The brush roller of a vacuuming robot lifts out for cleaning; its last gear stays in the machine and must let the roller go by a straight pull of under 5 mm. Distances run outward along the roller's axis from the bearing's outer face, mm.

- Bearing 12 x 21 x 5, from -5 to 0. Only its inner ring, up to 14.9 diameter, may be touched.
- Roller's end: a 6.5 square with its tip at -1.5, tapering slightly over the last 0.7.
- Driving pinion: nylon, 16 teeth, module 0.7, 20°, shift +0.3, from 0.9 to 6.0, axis 16.1 away.
- Another wheel sweeps across above 6.0.
- 0.05 N m running, 0.15 peak, 1,100 rpm.
- Hair and dust get in.

Quantity: 300,000 a year.

At module 0.7 the centre distance of 16.1 leaves 30 teeth, shifted by -0.3 to suit the pinion. At peak torque the teeth see 0.15 / 0.0105 = 14 N. Acetal takes that, slides well on the nylon pinion, and can be moulded with gear, journal and socket in one piece.

The toothed rim is 4.4 wide, from 1.0 to 5.4, and stays 0.6 under the sweeping wheel. A shoulder of 14.4 bears on the bearing's inner ring alone. The journal is 0.06 over 12, a press fit with a chamfered end.

Inside it is a 6.8 square socket, 0.15 larger than the roller's end on each side, so that it slips in by hand. The two overlap by 3.5, within the allowed pull. At the square's corners the journal keeps a wall of 1.2. The socket ends blind, so hair can't work through to the gears. A recess in the outer face keeps the web behind it at 2.

The model, in CadQuery:

```python
"""Socket gear. z = 0 is the inner face of its toothed rim, 1.0 outward from the bearing's outer face; +z points outward."""

import math
import cadquery as cq

DRAFT = 0.6
GRIP = 0.06
LEAD_IN = 0.4  # chamfer where a shaft or pin is pressed in
SHIFT, BACKLASH = 0.3, 0.12  # in modules
ROLLER_STAGES = [(0.7, 13, 52), (0.7, 16, 30)]  # 7.5 to 1
DRIVE_SQUARE = 6.5


def polar(r, angle):
    return r * math.cos(math.radians(angle)), r * math.sin(math.radians(angle))


def gear(module, teeth, shift):
    """Involute teeth of 20 degrees, the first on +x."""
    pressure = math.radians(20)
    pitch = module * teeth / 2
    base, root, tip = pitch * math.cos(pressure), pitch - module * (1.25 - shift), pitch + module * (0.92 + shift)

    def involute(a):
        return math.tan(a) - a

    def half(r):
        return math.degrees(
            (math.pi / 2 + 2 * shift * math.tan(pressure) - BACKLASH) / teeth
            + involute(pressure)
            - involute(math.acos(min(base / r, 1)))
        )

    middle = (base + tip) / 2
    outline = cq.Workplane("XY").moveTo(*polar(base, -half(base)))
    for k in range(teeth):
        a = 360 * k / teeth
        following = 360 * (k + 1) / teeth
        outline = (
            outline.threePointArc(polar(middle, a - half(middle)), polar(tip, a - half(tip)))
            .lineTo(*polar(tip, a + half(tip)))
            .threePointArc(polar(middle, a + half(middle)), polar(base, a + half(base)))
            .lineTo(*polar(root, a + half(base)))
            .lineTo(*polar(root, following - half(base)))
        )
        if k < teeth - 1:
            outline = outline.lineTo(*polar(base, following - half(base)))
    return outline.close()


module, _, teeth = ROLLER_STAGES[1]
rim = gear(module, teeth, -SHIFT).extrude(4.4)

journal = (12 + GRIP) / 2  # journal for a 6801 bearing
hub = (
    cq.Workplane("XZ")
    .polyline([
        (0, 0),
        (14.4 / 2, 0),
        (14.4 / 2 - math.tan(math.radians(DRAFT)), -1),
        (journal, -1),
        (journal, LEAD_IN - 6),
        (journal - LEAD_IN, -6),
        (0, -6),
    ])
    .close()
    .revolve(360, (0, 0, 0), (0, 1, 0))
)

recess = (
    cq.Workplane("XZ")
    .polyline([
        (0, 4.4),
        (12 / 2, 4.4),
        (12 / 2 - (4.4 - 1.8) * math.tan(math.radians(3)), 1.8),
        (0, 1.8),
    ])
    .close()
    .revolve(360, (0, 0, 0), (0, 1, 0))
)

socket = (
    cq.Workplane("XY")
    .workplane(offset=-6)
    .rect(DRIVE_SQUARE + 0.3, DRIVE_SQUARE + 0.3)
    .extrude(6 - 0.2)
)

result = rim.union(hub).cut(recess).cut(socket)
```
